Design the cover over a spraying drone's electronics. With z = 0 on the centre plate, its rim rests on a sponge seal at z = 2 and follows the corners (0, -180), (±66, -158), (±139, -85), (±119, 0), (±139, 85), (±64, 160) and (0, 167), rounded to 14, 40, 16, 220, 16, 45 and 300. Inside stands a wall that leans in by 3°, its outer face 2.1 mm in from that outline at the rim; it holds M3 inserts at z = 14, at (±132, ±60) and (±40, 162). Four arms leave along the diagonals at z = 23 through rubber collars 49.6 wide, whose tops stand 24.8 above the arm's axis and have corners rounded to 14.3. An antenna 54 across at (0, 112) reaches z = 64, and screw heads elsewhere reach 53. It sees sun, rain, chemicals and rotor wash, and lifts straight off for service. Yearly need: 1,000.

This is a large, thin shell in full sun, with no bosses or threads that would need an injection tool. I vacuum form it from ASA, which stands up to sunlight, with a wall of 1.8 mm.

The sides lean in by 3°, so it leaves the tool and slides over the inner wall with 0.3 mm of play. The roof clears the antenna and screw heads and peaks 108 mm above the plate. Five long creases stiffen it where a flat sheet would drum in the rotor wash. They are rounded to 12 mm and the shoulder to 6, so the sheet isn't drawn thin over sharp edges.

Four arm notches, 49 mm wide, are routed open to the rim, so the canopy lifts off past the arms while squeezing the collars by 0.3 mm a side. Six 3.4 mm holes take the edge screws.

CAD program (CadQuery, mm):

```python
"""Canopy. Here z = 0 is the ground under the drone; the centre plate, from which the brief measures, lies at FLOOR_Z = 382."""

import math
import cadquery as cq

ARM_ANGLES = (45, 135, 225, 315)
ARM_Z = 405
M3_CLEAR = 3.4
BODY_SIDE = [(0, -180, 14), (66, -158, 40), (139, -85, 16), (119, 0, 220), (139, 85, 16), (64, 160, 45), (0, 167, 300)]
CLAMP_H = 23
FLOOR_Z = ARM_Z - CLAMP_H
SEAL_SQUEEZED = 2
RIM_Z = FLOOR_Z + SEAL_SQUEEZED
CANOPY_T, CANOPY_DRAFT, CANOPY_EDGE_R, CREASE_R = 1.8, 3, 6, 12
ROOF = [(-186, 441, (66, 431), (150, 402)), (-126, 468, (66, 458), (143, 426)), (-66, 484, (67, 476), (133, 441)), (-6, 490, (66, 484), (123, 447)),
        (54, 488, (62, 484), (108, 450)), (114, 479, (58, 476), (88, 450)), (174, 460, (55, 458), (70, 443))]
ROOF_EDGE_X, SHELF_FALL, FLANK_CROWN = 165, 0.2, 2
CANOPY_SCREW_H = 12
CANOPY_SCREW_SIDES = ((2, 0.3), (3, 0.7), (5, 0.37))  # side of the outline and share of its length
COLLAR_X = 155.2
COLLAR_W = 49


def sin(a):
    return math.sin(math.radians(a))


def cos(a):
    return math.cos(math.radians(a))


def tan(a):
    return math.tan(math.radians(a))


def both_sides(half):
    """A whole outline from its right half, whose ends lie on x = 0."""
    return half + [(-x, y, r) for x, y, r in half[-2:0:-1]]


def moved_in(corners, inset):
    """The corners of an outline that runs inset further in."""
    out = []
    for k, (x, y, r) in enumerate(corners):
        here = cq.Vector(x, y)
        a = (here - cq.Vector(*corners[k - 1][:2])).normalized()
        b = (cq.Vector(*corners[(k + 1) % len(corners)][:2]) - here).normalized()
        p = here + cq.Vector(-a.y - b.y, a.x + b.x) * (inset / (1 + a.dot(b)))
        out.append((p.x, p.y, max(r - math.copysign(1, a.cross(b).z) * inset, 0.2)))
    return out


def outline(corners, z, inset=0):
    """A wire of lines and arcs through rounded corners, at height z."""
    corners = moved_in(corners, inset)
    path = cq.Workplane("XY", origin=(0, 0, z))
    for k, (x, y, r) in enumerate(corners):
        here = cq.Vector(x, y)
        a = (cq.Vector(*corners[k - 1][:2]) - here).normalized()
        b = (cq.Vector(*corners[(k + 1) % len(corners)][:2]) - here).normalized()
        half = math.degrees(a.getAngle(b)) / 2
        start, end = here + a * (r / tan(half)), here + b * (r / tan(half))
        middle = here + (a + b).normalized() * (r / sin(half) - r)
        path = path.lineTo(start.x, start.y) if k else path.moveTo(start.x, start.y)
        path = path.threePointArc((middle.x, middle.y), (end.x, end.y))
    return path.close().val()


def prism(corners, z0, z1, draft, inset=0):
    """An outline drawn from z0 to z1, narrowing by the draft."""
    wires = [outline(corners, z0, inset), outline(corners, z1, inset + abs(z1 - z0) * tan(draft))]
    return cq.Workplane(obj=cq.Solid.makeLoft(wires, True))


BODY = both_sides(BODY_SIDE)


def canopy_screws():
    """Places of the canopy's edge screws on its outer face, z pointing out."""
    places = []
    for side, share in CANOPY_SCREW_SIDES:
        a, b = cq.Vector(*BODY_SIDE[side][:2]), cq.Vector(*BODY_SIDE[side + 1][:2])
        out = cq.Vector(b.y - a.y, a.x - b.x).normalized()
        at = a + (b - a) * share - out * (CANOPY_SCREW_H * tan(CANOPY_DRAFT)) + cq.Vector(0, 0, RIM_Z + CANOPY_SCREW_H)
        way = out * cos(CANOPY_DRAFT) + cq.Vector(0, 0, sin(CANOPY_DRAFT))
        places += [cq.Plane((s * at.x, at.y, at.z), xDir=(-out.y, s * out.x, 0), normal=(s * way.x, way.y, way.z)) for s in (1, -1)]
    return places


def roof_section(row, inset):
    """The canopy's roof across x: a ridge, two flat strips, two crowned flanks and two shelves."""
    y, ridge, (x1, z1), (x2, z2) = row
    sink = inset * 1.06
    x1, z1, x2, z2 = x1 - inset / 4, z1 - sink, x2 - inset / 2, z2 - sink
    crown_x, crown_z = (x1 + x2) / 2, (z1 + z2) / 2 + FLANK_CROWN
    z3 = z2 - (ROOF_EDGE_X - x2) * SHELF_FALL
    foot = RIM_Z - 30
    return (
        cq.Workplane("XZ", origin=(0, y, 0))
        .moveTo(0, ridge - sink)
        .lineTo(x1, z1)
        .threePointArc((crown_x, crown_z), (x2, z2))
        .lineTo(ROOF_EDGE_X, z3)
        .lineTo(ROOF_EDGE_X, foot)
        .lineTo(-ROOF_EDGE_X, foot)
        .lineTo(-ROOF_EDGE_X, z3)
        .lineTo(-x2, z2)
        .threePointArc((-crown_x, crown_z), (-x1, z1))
        .close()
        .val()
    )


def roof_edges(body, faces):
    """The creases, which lie between two faces of the roof, or the shoulder, which has one."""
    edges = [e for f in body.faces().vals() if f.normalAt().z > 0.5 for e in f.Edges()]
    return body.newObject([e for e in edges if sum(e.isSame(other) for other in edges) == faces])


def canopy_form(inset, below=0):
    """The canopy as a solid, inset from its outer face and carried on below its rim."""
    roof = cq.Workplane(obj=cq.Solid.makeLoft([roof_section(row, inset) for row in ROOF])).clean()
    form = roof.intersect(prism(BODY, RIM_Z - below, RIM_Z + 120, CANOPY_DRAFT, inset - below * tan(CANOPY_DRAFT)))
    form = roof_edges(form, 2).fillet(CREASE_R - inset).clean()
    return roof_edges(form, 1).fillet(CANOPY_EDGE_R - inset).clean()


def canopy_notch():
    """The room for an arm's collar, on the arm along x."""
    low = RIM_Z - 10
    return (
        cq.Workplane("XY", origin=(COLLAR_X, 0, low))
        .box(20, COLLAR_W, ARM_Z + COLLAR_W / 2 - low, centered=(True, True, False))
        .edges("|X and >Z")
        .fillet(14)
    )


canopy = canopy_form(0).cut(canopy_form(CANOPY_T, 5))
for angle in ARM_ANGLES:
    canopy = canopy.cut(canopy_notch().rotate((0, 0, 0), (0, 0, 1), angle))
for place in canopy_screws():
    canopy = canopy.cut(cq.Workplane(place).workplane(offset=1).circle(M3_CLEAR / 2).extrude(-5))

result = canopy
```
